A radial fan hangs by its motor's rear face inside an air duct, and this bracket holds it. The motor is 84 mm across with four M4 threads on a circle of 58 mm; motor and 250 mm impeller weigh 3.3 kg, with their centre of mass about 45 mm before that face, and run at 2,900 rpm with up to 1 N m. Measured from the motor's rear face and axis, a steel mounting plate lies 113.5 mm forward and a sheet tray 150.5 mm below. The duct's back wall is only 8 mm behind, bolt heads near it begin 162 mm either side, and the air must leave freely round the impeller. The motor's lead runs off to the right and needs holding. One goes into each of 2,000 drives a year.

The fan's weight acts 45 mm before its seat, so 3.3 x 9.81 x 0.045 = 1.5 N m tries to tip it. A bridge with two legs alone would take this by twisting its flat crosspiece. I add a third support, a stay down to the tray.

All three come from one blank of 4 mm galvanised steel, laser-cut and bent. The crosspiece is 90 mm wide, a little more than the motor. The legs stand 304 mm apart inside, which leaves 27 mm beside the impeller, and their outsides at 156 mm clear the bolt heads. Above and below the legs the air leaves freely.

The thickness leaves 4 mm to the back wall, enough for low screw heads. Each leg's foot has two rivets 56 mm apart, and so has the stay's. Two pairs of slots in the crosspiece take ties for the motor's lead.

CAD program (OpenSCAD, mm):

```openscad
// Fan bracket. The motor's rear face is at y = -12 and its axis at x = 0, z = 162.
// Forward is -y, up is +z.

$fn = 96;
eps = 0.01;

THIN = 1.5;
SHEET = 2;
CLEAR_4 = 4.5;
RIVET_HOLE = 4.9;
TIE_SLOT = [3, 6];
TIE_SLOT_PITCH = 7;
DECK_Y = -130;
FAN_Z = 162;
FAN_FOOT_Y = -12;
FAN_WALL_Y = DECK_Y + 2.5;
FAN_MOTOR_CIRCLE = 58;
FAN_BRACKET_T = 4;
FAN_BRACKET_W = 90;
FAN_BRACKET_X = 152;
FAN_BRACKET_FOOT = 32;
FAN_BRACKET_REAR = FAN_FOOT_Y + FAN_BRACKET_T;
FOOT_RIVET = 22;
FOOT_RIVET_PITCH = 56;
FAN_BRACKET_RIVETS = grid([-1, 1] * (FAN_BRACKET_X + FOOT_RIVET), row(2, FOOT_RIVET_PITCH, FAN_Z));
FAN_STAY_RIVETS = grid(row(2, FOOT_RIVET_PITCH), [FAN_BRACKET_REAR - FOOT_RIVET]);
TRAY_Z = 10;
FAN_GROMMET = [132, 88];
MOTOR_LEAD_TIES = [[116, FAN_Z], [FAN_GROMMET[0] + 2, FAN_Z - 34]];

t = FAN_BRACKET_T;
wall = FAN_WALL_Y + SHEET;
floor = TRAY_Z + THIN;
leg = FAN_BRACKET_X;
end = FAN_BRACKET_X + FAN_BRACKET_FOOT;
motor_pitch = FAN_MOTOR_CIRCLE * cos(45);

function grid(us, vs) = [for (v = vs, u = us) [u, v]];
function row(count, pitch, middle = 0) =
    [for (k = [0 : count - 1]) middle + (k - (count - 1) / 2) * pitch];

// Unit vector to the left of the way from a to b.
function across(a, b) = [a.y - b.y, b.x - a.x] / norm(b - a);

// One face of a bent sheet, at a distance to the left of a path with square corners.
function face(t, points, side) =
    let (last = len(points) - 1)
    [
        points[0] + side * across(points[0], points[1]),
        for (k = [1 : last - 1])
            let (
                a = across(points[k - 1], points[k]),
                b = across(points[k], points[k + 1]),
                middle = cross(a, b) > 0 ? 2 * t : -t
            )
            for (q = [0 : 360 / $fn : 90])
                points[k] + middle * (a + b) + (side - middle) * (a * cos(q) + b * sin(q)),
        points[last] + side * across(points[last - 1], points[last])
    ];

// The section of a bent sheet, which lies to the left of the path.
// Each bend has an inner radius of t.
module fold(t, points) {
    left = face(t, points, t);
    polygon(concat(
        face(t, points, 0),
        [for (k = [len(left) - 1 : -1 : 0]) left[k]]
    ));
}

module discs(d, points) {
    for (p = points) translate(p) circle(d = d);
}

// Two slots, for a bundle that runs along the second coordinate, or else the first.
module tie_slots(at, upright = true) {
    translate(at)
        rotate(upright ? 0 : 90)
            for (u = row(2, TIE_SLOT_PITCH))
                translate([u, 0]) square(TIE_SLOT, center = true);
}

// Cuts an (x, z) sketch through the sheet between two y coordinates.
module cut_y(start, end) {
    translate([0, end + eps, 0])
        rotate([90, 0, 0])
            linear_extrude(end - start + 2 * eps) children();
}

difference() {
    union() {
        translate([0, 0, FAN_Z - FAN_BRACKET_W / 2])
            linear_extrude(FAN_BRACKET_W)
                fold(t, [
                    [-end, wall], [-leg, wall], [-leg, FAN_FOOT_Y],
                    [leg, FAN_FOOT_Y], [leg, wall], [end, wall]
                ]);
        translate([-FAN_BRACKET_W / 2, 0, 0])
            rotate([90, 0, 90])
                linear_extrude(FAN_BRACKET_W)
                    fold(t, [
                        [FAN_BRACKET_REAR - FAN_BRACKET_FOOT, floor],
                        [FAN_BRACKET_REAR, floor],
                        [FAN_BRACKET_REAR, FAN_Z]
                    ]);
    }

    cut_y(wall, wall + t) discs(RIVET_HOLE, FAN_BRACKET_RIVETS);

    translate([0, 0, floor - eps])
        linear_extrude(t + 2 * eps) discs(RIVET_HOLE, FAN_STAY_RIVETS);

    cut_y(FAN_FOOT_Y, FAN_BRACKET_REAR) {
        discs(CLEAR_4, grid(row(2, motor_pitch), row(2, motor_pitch, FAN_Z)));
        tie_slots(MOTOR_LEAD_TIES[0], upright = false);
        tie_slots(MOTOR_LEAD_TIES[1], upright = true);
    }
}
```
